In a pool robot each track motor drives the inside of a wheel through this small gear. Measure z in mm outward along the motor shaft, from a point 1 mm beyond the end of the shaft's seal housing.

- Shaft: 8 across, two flats 6 apart, ends at z 13.5 with an M4 thread in its end.
- Mating gear: internal, 68 teeth, module 1.5, 20°, axis 31.5 away, teeth from z 9.5 to 18. Allow 0.4 backlash for grit; the mating gear's tooth spaces are already at least 0.2 wider than standard.
- Up to z 7 the shaft stands in a frame slot 19.8 wide.
- Torque 1.5 N m rated, 2.25 N m at the current limit, both ways, 80 rpm.
- Runs in pool water without grease.
- Has to come off for service.
- 60,000 a year, two per robot.

The centre distance fixes the tooth count: 68 − 2 × 31.5/1.5 = 26. Acetal runs in water without grease and moulds accurately enough for such teeth.

At 2.25 N m the teeth carry 2,250/19.5 = 115 N. Over a 7 mm face that is some 30 to 40 MPa at the root, within acetal's strength.

The flats are the tighter spot. Torque presses on their edges with 6T/(w²L). Spread evenly over 12 mm, this is 40 MPa. A seat only as long as the teeth would see 69 MPa, about acetal's yield stress. So a hub runs back along the shaft to z 0, and at 14 mm across it clears the frame's slot.

The round of the shaft seat tapers to 0.03 mm of play at its end. An M4 screw through a 3 mm end wall draws the gear on. Behind the teeth the body is hollowed to a 2.5 mm rim, so that it shrinks evenly.

The seat's flats are parallel, 6.06 mm apart over their whole length, so that they share the torque evenly. If they tapered like the round, their play would grow from 0.03 mm at the end wall to 0.17 mm at z 0. To bear over 12 mm, the acetal would then have to give 0.126 mm at the end wall. With 4 mm of wall behind the flats and a modulus of 2,800 MPa, that takes 0.126/4 × 2,800 = some 90 MPa, above yield. The flats can do without draft, as acetal leaves a short polished core without it.

CAD program (CadQuery, mm):

```python
"""Drive pinion."""

import math
import cadquery as cq

DRAFT = 0.6
CLEAR = {4: 4.4}
WHEEL_X = 157.5
MODULE, BACKLASH, GEAR_FACE = 1.5, 0.4, 7
PINION_TEETH = 26
GEAR_X = 148
SHAFT_D = 8
SHAFT_FLATS = 6
DRIVE_SHAFT_X = 161.5


def lean(height, draft=DRAFT):
    return abs(height) * math.tan(math.radians(draft))


def polar(radius, angle):
    return (radius * math.cos(math.radians(angle)), radius * math.sin(math.radians(angle)))


def turned(points):
    """A profile of (radius, height) turned about Z."""
    return cq.Workplane("XZ").polyline(points).close().revolve(360, (0, 0, 0), (0, 1, 0))


def cone(d, start, end, draft=DRAFT):
    """A boss or hole along Z, d across at start and narrowing toward end."""
    return turned([(0, start), (d / 2, start), (d / 2 - lean(end - start, draft), end), (0, end)])


def root_radius(teeth):
    return MODULE * (teeth / 2 - 1.25)


def gear(teeth, start, end, play=-BACKLASH / 2):
    """Involute teeth, the first on +X; play is added to each tooth's thickness."""
    pitch = MODULE * teeth / 2
    base, tip, root = pitch * math.cos(math.radians(20)), pitch + MODULE, root_radius(teeth)

    def half_angle(r):
        roll = math.acos(min(base / r, 1))
        return math.degrees((math.pi * MODULE / 2 + play) / (2 * pitch) + math.tan(math.radians(20)) - math.radians(20) - math.tan(roll) + roll)

    radii = [base, (base + tip) / 2, tip]
    profile = cq.Workplane("XY", origin=(0, 0, start))
    for k in range(teeth):
        at, after = k * 360 / teeth, (k + 1) * 360 / teeth
        rising, falling = ([polar(r, at + s * half_angle(r)) for r in radii] for s in (-1, 1))
        profile = profile.lineTo(*rising[0]) if k else profile.moveTo(*rising[0])
        profile = (
            profile.threePointArc(rising[1], rising[2])
            .lineTo(*falling[2])
            .threePointArc(falling[1], falling[0])
            .lineTo(*polar(root, at + half_angle(base)))
            .lineTo(*polar(root, after - half_angle(base)))
        )
    return profile.close().extrude(end - start)


def shaft_seat(depth):
    """The room for a motor shaft, with a lead-in at z = 0. Its round closes to 0.03 of play at the floor; its flats are parallel, to bear evenly."""
    play, flat = 0.03 + lean(depth), SHAFT_FLATS / 2
    flats = cq.Workplane("XY").box(2 * (flat + 0.03), 2 * SHAFT_D, depth, centered=(True, True, False))
    bore = cone(SHAFT_D + 2 * play, 0, depth).intersect(flats)
    return bore.union(turned([(0, 0), (SHAFT_D / 2 + 0.7, 0), (flat, 1.6), (0, 1.6)]))


def make_drive_pinion():
    """Its hub starts at z = 0; a screw draws its end wall onto the shaft."""
    start = WHEEL_X - GEAR_X
    end, web = start + GEAR_FACE, DRIVE_SHAFT_X - GEAR_X
    screw_hole = cq.Workplane("XY", origin=(0, 0, web)).circle(CLEAR[4] / 2).extrude(end - web)
    return (
        gear(PINION_TEETH, start, end)
        .cut(cone(2 * root_radius(PINION_TEETH) - 5, start, web, draft=2))
        .union(cone(SHAFT_D + 6, web, 0))
        .cut(shaft_seat(web))
        .cut(screw_hole)
    )


result = make_drive_pinion()
```
